Your part joins a robot's forearm to the reducer that rolls it. Datum: the roll axis and the reducer's output face, with distances toward the forearm positive.

The output is 78 mm across, with eight tapped M5 holes on a 56 mm circle. The reducer's fixed case lies at -2.5 and the fixed elbow housing at -4. The forearm's end face is at +14. It is 130 mm across and has a 74 mm bore, 5 mm deep, that opens into a 70 mm hollow. Eight M5 screws come through it on a 118 mm circle, in pairs 12 degrees either side of vertical and horizontal. A 6 mm dowel stands 7 mm out of it, on a 112 mm circle at 135 degrees.

A plastic cable tube, 17.08 mm across, is pressed in along the axis and turns with the part.

Peak torque is 95 N m; allow 200 N m in bending. 300 are needed each year.

Everything here is round and must run true, so I turn it from 6061-T6. It rides on the arm, and aluminium keeps it light.

A recess 78 mm across and 1.5 mm deep fits over the reducer's output and centres the part. The rim behind it still runs 1 mm clear of the fixed case and 2.5 mm clear of the housing. On the other side a spigot of 73.96 mm, 4 mm long, centres the forearm.

The rim is 15.5 mm thick. That gives the forearm's M5 screws three diameters of thread, ample for aluminium. In bending, the most loaded of these sees 4 × 200 / (8 × 0.118) = 850 N. The output screws stand on a smaller circle and see up to 4 × 200 / (8 × 0.056) = 1790 N, still a small load for an M5. The output screws go through from the spigot's face, and their heads stand in the forearm's hollow.

The spigot already centres the forearm, so the dowel only sets its angle. It enters a slot with 2 mm of radial freedom, so the two do not fight. The bore is 17 mm, for a light press on the tube.

The model, in build123d:

```python
"""Roll flange. The reducer's output face lies at z = 20, and z points toward the forearm."""

import math
from collections import namedtuple
from build123d import *

CLEAR = {3: 3.4, 4: 4.5, 5: 5.5, 6: 6.6, 8: 9, 10: 11, 12: 13.5, 16: 18, 25: 25.5, 32: 32.5}
SLIP = 0.04  # off a pilot's diameter
LEAD = 0.5  # lead-in chamfer
Holes = namedtuple("Holes", "face points size depth")  # the face's normal points out of the metal


def ring_of(diameter, count, start=0):
    return [(diameter / 2 * math.cos(a), diameter / 2 * math.sin(a)) for a in (math.radians(start + 360 * k / count) for k in range(count))]


DOWEL_L, DOWEL_TRAVEL = {6: 14, 10: 20}, 2  # the pilot centres a link, so the dowel that clocks it stands in a radial slot
Wave = namedtuple("Wave", "flange flange_t pilot pilot_l case case_top circle screw count out out_z out_circle out_count shaft shaft_l bore ratio")
ROLL_GEAR = Wave(112, 8, 90, 13, 90, 17.5, 102, 5, 8, 78, 20, 56, 8, 32, 11, 20, 50)
ROLL_FLANGE_D, ROLL_FLANGE_Z, ROLL_SPIGOT, ROLL_SPIGOT_L = 130, (18.5, 34), 74, 4
TUBE_SEAT = 17
FOREARM_CIRCLE = ring_of(118, 4, -12) + ring_of(118, 4, 12)  # in pairs, where a straight driver passes along the forearm's flat sides
FOREARM_PIN_CIRCLE, FOREARM_PIN_TURN, FOREARM_PIN_D = 112, 135, 6


def outline(points):
    return Face(Wire.make_polygon([(*p, 0) for p in points]))


def disc(diameter, x=0, y=0):
    return Face(Wire.make_circle(diameter / 2, Plane((x, y, 0))))


def belt_line(r0, r1, apart):
    """The taut outline round a circle at the origin and another along x."""
    c = (r0 - r1) / apart
    s = math.sqrt(1 - c * c)
    a, b, d, e = (r0 * c, r0 * s), (r0 * c, -r0 * s), (apart + r1 * c, -r1 * s), (apart + r1 * c, r1 * s)
    return Face(Wire([Edge.make_three_point_arc(a, (-r0, 0), b), Edge.make_line(b, d), Edge.make_three_point_arc(d, (apart + r1, 0), e), Edge.make_line(e, a)]))


def lathe(profile, on=Plane.XY, mode=Mode.ADD):
    """Revolves corners (r, z), or (r, z, fillet), about the plane's normal."""
    sketch = outline([p[:2] for p in profile])
    for r, z, radius in (p for p in profile if len(p) > 2):
        sketch = sketch.fillet_2d(radius, [sketch.vertices().sort_by_distance((r, z, 0))[0]])
    revolve(on.location * Rot(90, 0, 0) * sketch, Axis(on.origin, on.z_dir), mode=mode)


def pad(sketch, start, end, on=Plane.XY, mode=Mode.ADD):
    extrude(on.offset(start) * sketch, end - start, dir=on.z_dir, mode=mode)


def pocket(sketch, start, end, on=Plane.XY):
    pad(sketch, start, end, on, Mode.SUBTRACT)


def bore(holes, diameter, depth, above=0):
    extrude([holes.face.offset(above) * disc(diameter, *p) for p in holes.points], depth + above, dir=-holes.face.z_dir, mode=Mode.SUBTRACT)


def tap(holes):
    bore(holes, holes.size, holes.depth, above=0.5)


def drill(holes):
    bore(holes, CLEAR[holes.size], holes.depth + 0.5, above=0.5)


def dowel_slot(diameter, circle, turn=180, x=0):
    """The outline and the depth of the slot for a dowel on a circle round x"""
    slot = belt_line(diameter / 2, diameter / 2, DOWEL_TRAVEL).translate(((circle - DOWEL_TRAVEL) / 2, 0))
    return slot.rotate(Axis.Z, turn).translate((x, 0)), DOWEL_L[diameter] / 2 + 1


ROLL_TIP = ROLL_FLANGE_Z[1] + ROLL_SPIGOT_L
ROLL_FLANGE = [(TUBE_SEAT / 2, ROLL_GEAR.out_z), (ROLL_GEAR.out / 2, ROLL_GEAR.out_z), (ROLL_GEAR.out / 2, ROLL_FLANGE_Z[0] + LEAD), (ROLL_GEAR.out / 2 + LEAD, ROLL_FLANGE_Z[0]),
               (ROLL_FLANGE_D / 2, ROLL_FLANGE_Z[0]), (ROLL_FLANGE_D / 2, ROLL_FLANGE_Z[1] - 1), (ROLL_FLANGE_D / 2 - 1, ROLL_FLANGE_Z[1]), ((ROLL_SPIGOT - SLIP) / 2, ROLL_FLANGE_Z[1]),
               ((ROLL_SPIGOT - SLIP) / 2, ROLL_TIP - LEAD), (ROLL_SPIGOT / 2 - LEAD, ROLL_TIP), (TUBE_SEAT / 2 + LEAD, ROLL_TIP), (TUBE_SEAT / 2, ROLL_TIP - LEAD)]
J4_OUTPUT = Holes(Plane.XY.offset(ROLL_TIP), ring_of(ROLL_GEAR.out_circle, ROLL_GEAR.out_count), ROLL_GEAR.screw, ROLL_TIP - ROLL_GEAR.out_z)
ROLL_FLANGE_HOLES = Holes(Plane.XY.offset(ROLL_FLANGE_Z[1]), FOREARM_CIRCLE, 5, 17.5)
ROLL_SLOT, ROLL_SLOT_DEPTH = dowel_slot(FOREARM_PIN_D, FOREARM_PIN_CIRCLE, FOREARM_PIN_TURN)

with BuildPart() as part:
    lathe(ROLL_FLANGE)
    drill(J4_OUTPUT)
    tap(ROLL_FLANGE_HOLES)
    pocket(ROLL_SLOT, -ROLL_SLOT_DEPTH, 0, ROLL_FLANGE_HOLES.face)

result = part.part
```
